- Inner guide round which a ball circuit makes its 180° turn, at the end of a sliding table.
- Datum: centre of the turn, on the table's flat end face.
- Balls: 3 mm, centres on a 2.7 mm radius, in a channel of 3.175 mm bore.
- It sits in a pocket of the end cap, half-round and 3.175 mm across. The pocket runs straight to 4 mm above the balls' plane and ends in a round; below the plane there is room to 1.59 mm.
- The table's end face closes the pocket.
- Load: only the push of greased balls, at table speeds up to 20 mm/s.
- Four to a slide, 1,200 a year.

At 1,200 a year this is a tiny piece that would be awkward to hold for cutting, so it is moulded. Acetal slides well against steel balls and is stiff enough for their light push.

The shape is half of a 3.1 mm pin with a flat back. The flat rests on the table's end face, and the round side fits the cap's pocket with 0.04 mm all round. A waist of the channel's own radius runs round it and narrows it to 2.2 mm, which completes the inner side of the balls' path and leaves them about 0.09 mm.

The upper part, to 5.55 mm, locates it in the pocket; a 1.5 mm foot carries the waist's lower flank. Every section is widest at the flat, so the piece draws straight out of a mould parted there, without slides. The gate is at the foot, away from the balls.

The model, in CadQuery:

```python
"""Turn guide. Half-round pin with a waist, round which the balls turn"""

import math

import cadquery as cq

TURN_R = 2.7
CHANNEL_D = 3.175
SEAT_L, GUIDE_D, GUIDE_FOOT = 4, 3.1, 1.5

guide_r = GUIDE_D / 2
# half height of the waist where it meets the pin's side
waist = math.sqrt((CHANNEL_D / 2) ** 2 - (TURN_R - guide_r) ** 2)
diagonal = guide_r * math.sqrt(0.5)

guide = (
    cq.Workplane("XY")
    .moveTo(0, -GUIDE_FOOT)
    .lineTo(guide_r, -GUIDE_FOOT)
    .lineTo(guide_r, -waist)
    .threePointArc((TURN_R - CHANNEL_D / 2, 0), (guide_r, waist))
    .lineTo(guide_r, SEAT_L)
    .threePointArc((diagonal, SEAT_L + diagonal), (0, SEAT_L + guide_r))
    .close()
    .revolve(180, (0, 0, 0), (0, -1, 0))
)

result = guide
```
